- Sealed body of a radiometer that measures skylight. It keeps the detector dry and at an even temperature.
- Datum: the underside and centreline.
- Below: a base plate, bedded in sealant, with three M3 screws on a 65 mm circle.
- Above: a cap with an M48 × 1 spigot, 9 mm long, and a 1.5 mm O-ring in a relief of 46.4 mm diameter behind its thread. The cap clamps a sun shield of 1 mm sheet onto the body; the shield is flat to 68 mm across and slopes down from there.
- The detector stands on a metal post, which is glued in by a spigot 14 mm across and 4 mm long at 36 to 40 mm height. Its wires run down through the post.
- Two M12 × 1.5 fittings enter sideways at 16 mm height, 120° apart, each on a flat seat 20 mm across. One is a cable gland. The other is a drying cartridge, 10 mm thick, that reaches 30 mm inward.
- The drier must also serve the space under the cap.
- Outdoors, 300 a year.

A thick one-piece body in 6061-T6 spreads heat well and leaves few joints to seal. It is turned from both ends.

The cartridge sets the lower room. At 58 mm across and 36 mm deep, it takes the cartridge's full length and leaves its tip, with its washer, nearly 6 mm short of the centre, where the wires come down. With 72 mm outside, the wall is 7 mm, enough for M3 threads 7 mm deep from below.

The side seats are milled at 34.5 mm from the centre, just deep enough to make a full 20 mm flat on the round body. That leaves 5.5 mm of thread.

A 4 mm floor divides the lower room from the well under the cap. It holds the post's spigot, and four 5 mm holes let dry air through.

The mouth is opened to 48.7 mm for 2 mm. Against the cap's relief this leaves 1.15 mm for the 1.5 mm O-ring. A 2.5 mm chamfer finishes the top edge and clears the shield's slope.

The model, in build123d:

```python
"""Pyranometer body."""

import math
from build123d import *

PITCH = {2: 0.4, 3: 0.5, 4: 0.7, 5: 0.8, 6: 1}
RELIEF_W, RELIEF_DEPTH = 2, 0.8     # the relief behind the cap's thread, as far as it lies in the body
STOCK = 2
LEAD_IN = 0.5
GROOVE_DEPTH = 1.15
BODY_D, BODY_L, BODY_ROOM_D, BODY_ROOM, BODY_PCD, BODY_THREAD = 72, 51, 58, 36, 65, 7
BODY_PORT_Z = 16
BODY_PORT_M = 12
PORT_FACE = 34.5
PORT_SEAT_D = 20
LEAD_ANGLE, DRIER_ANGLE = 85, 325
WELL_Z, WELL_HOLE_D, WELL_HOLE_PCD = 40, 5, 33      # the well under the cap is open to the drier's room
DETECTOR_SPIGOT_D = 14
DIFFUSER_M = 48
DIFFUSER_SPIGOT = 9
BODY_MOUTH_D = DIFFUSER_M - 2 * RELIEF_DEPTH + 2 * GROOVE_DEPTH
UP, DOWN = (Align.CENTER, Align.CENTER, Align.MIN), (Align.CENTER, Align.CENTER, Align.MAX)


def at(origin, z=(0, 0, 1), x=None):
    """A place whose z points the given way."""
    return Location(Plane(origin=origin, x_dir=x, z_dir=z))


def polar(r, angle):
    return r * math.cos(math.radians(angle)), r * math.sin(math.radians(angle))


def circle_of(pcd, count, start=0):
    return [polar(pcd / 2, start + 360 * k / count) for k in range(count)]


def outline(points, plane=Plane.XY):
    """A closed sketch. (x, y, c) is a corner with a chamfer, (x, y, 0, r) one with a radius."""
    with BuildSketch() as sketch:
        with BuildLine():
            Polyline([p[:2] for p in points], close=True)
        make_face()
        for p in points:
            corner = sketch.vertices().sort_by_distance((p[0], p[1], 0))[0]
            if len(p) == 3:
                chamfer(corner, p[2])
            elif len(p) == 4:
                fillet(corner, p[3])
    face = sketch.face()
    return plane * (face if face.normal_at().Z > 0 else -face)


def half_section(*points):
    """(radius, z) corners of a turned piece."""
    return outline(points, Plane.XZ)


def hole(d, depth):
    Cylinder(d / 2, depth, align=DOWN, mode=Mode.SUBTRACT)


def tapped(m, depth):
    """A blind thread, with its tap drill two pitches deeper."""
    hole(m, depth)
    hole(m - PITCH[m], depth + 2 * PITCH[m])


BODY_SCREWS = circle_of(BODY_PCD, 3, 40)


def body_port(angle):
    return at((*polar(PORT_FACE, angle), BODY_PORT_Z), (*polar(1, angle), 0), (0, 0, 1))


WELL_HOLES = circle_of(WELL_HOLE_PCD, 4)

r, thread, mouth, end = BODY_D / 2, DIFFUSER_M / 2, BODY_MOUTH_D / 2, BODY_L - DIFFUSER_SPIGOT
with BuildPart() as body:
    revolve(half_section((BODY_ROOM_D / 2, 0), (r, 0, 0.3), (r, BODY_L, 2.5), (mouth, BODY_L, LEAD_IN),
                         (mouth, BODY_L - RELIEF_W), (thread, BODY_L - RELIEF_W), (thread, end), (thread - 0.5, end),
                         (thread - 0.5, WELL_Z), (DETECTOR_SPIGOT_D / 2, WELL_Z), (DETECTOR_SPIGOT_D / 2, BODY_ROOM),
                         (BODY_ROOM_D / 2, BODY_ROOM)), Axis.Z)
    with Locations(*[(x, y, WELL_Z) for x, y in WELL_HOLES]):
        hole(WELL_HOLE_D, WELL_Z - BODY_ROOM)
    with Locations(*[at((x, y, 0), (0, 0, -1)) for x, y in BODY_SCREWS]):
        tapped(3, BODY_THREAD)
    with Locations(body_port(LEAD_ANGLE), body_port(DRIER_ANGLE)):
        Cylinder(PORT_SEAT_D / 2, STOCK, align=UP, mode=Mode.SUBTRACT)
        hole(BODY_PORT_M, 10)

result = body.part
```
